A mobile robot's drive wheel slides up and down on two upright rods. This part stands on the floor plate, holds the rods' upper ends and takes the push of the springs round them. 1,000 are needed a year.

1. Rods: 12 mm, 90 mm apart, their shoulders 65 mm above the floor plate. Each ends in a 9 mm spigot 2.5 mm long, held by an M6 screw from above.
2. Springs: 28 mm across, round the rods. They come up through the floor plate, and need 65 mm of room above it.
3. Floor plate: M6 screws come up from below, 87 mm to each side of the middle. Two 5 mm pins at 99 mm locate the part and so set the wheel's toe.
4. Loads: 65 N up from each spring, and 75 N fore and aft at the top, when peak drive torque spins the wheel clear of the floor. About 45 N sideways, because the wheel stands outboard of the rods.
5. Room: from the rods' line 19 mm toward the wheel and 17 mm toward the robot's middle, and 110 mm above the floor plate.

A strip bent four times into a hat gives two feet, two legs and a level top in one piece. It is laser cut from 3.04 mm mild steel and powder coated.

The strip is 30 mm wide, so it covers the 28 mm springs and stays inside the 17 mm limit. It stands 68 mm high, which puts the underside of its top at the rods' shoulders. Inside it is 132 mm long, and leaves the springs 7 mm from the legs.

Under 75 N fore and aft, each corner sees about 75 × 65/4 = 1,200 N mm. On a section of 46 mm³ that is 26 N/mm², so the sheet is chosen for stiffness more than strength.

The spigot holes are reamed to 9 mm, because they set the rods' pitch. All holes are masked while the part is coated, since powder in them would keep out the spigots and the clinch nuts. The feet have 8.7 mm holes for M6 clinch nuts, since the screws come from below and nobody can hold a nut above. The pin holes lie outside them, where the longer base fixes the angle better.

The part in CadQuery (millimetres):

```python
"""Spring hat."""

import cadquery as cq

PLATE = 3.04
CLINCH_HOLE = {3: 4.2, 4: 5.4, 6: 8.7}
ROD_Y = 45
SPIGOT_D = 9
HAT_W, HAT_H, HAT_HALF, HAT_TIP, HAT_BOLT_Y = 30, 68, 66, 107, 87
HAT_PIN_D = 5
HAT_PIN_Y = 99
SIDES = (1, -1)


def symmetric(*points):
    """An outline from its half at +x."""
    return [*points, *((-x, y) for x, y in reversed(points))]


def hat(half, high, tip, t, width):
    """A bent hat standing on its brims: inside half width, overall height, half width over the brims."""
    upper = symmetric((tip, t), (half + t, t), (half + t, high))
    lower = symmetric((tip, 0), (half, 0), (half, high - t))
    body = cq.Workplane("YZ").polyline([*upper, *reversed(lower)]).close().extrude(width / 2, both=True)
    # inside radius t, outside radius 2 t
    bends = [(half + t, t, t), (half, 0, 2 * t), (half, high - t, t), (half + t, high, 2 * t)]
    for s in SIDES:
        for y, z, r in bends:
            body = body.edges("|X").edges(cq.selectors.NearestToPointSelector((0, s * y, z))).fillet(r)
    return body


result = (
    hat(HAT_HALF, HAT_H, HAT_TIP, PLATE, HAT_W)
    .copyWorkplane(cq.Workplane("XY"))
    .pushPoints([(0, s * ROD_Y) for s in SIDES])
    .circle(SPIGOT_D / 2)
    .cutThruAll()
    .copyWorkplane(cq.Workplane("XY"))
    .pushPoints([(0, s * HAT_BOLT_Y) for s in SIDES])
    .circle(CLINCH_HOLE[6] / 2)
    .cutThruAll()
    .copyWorkplane(cq.Workplane("XY"))
    .pushPoints([(0, s * HAT_PIN_Y) for s in SIDES])
    .circle(HAT_PIN_D / 2)
    .cutThruAll()
)
```
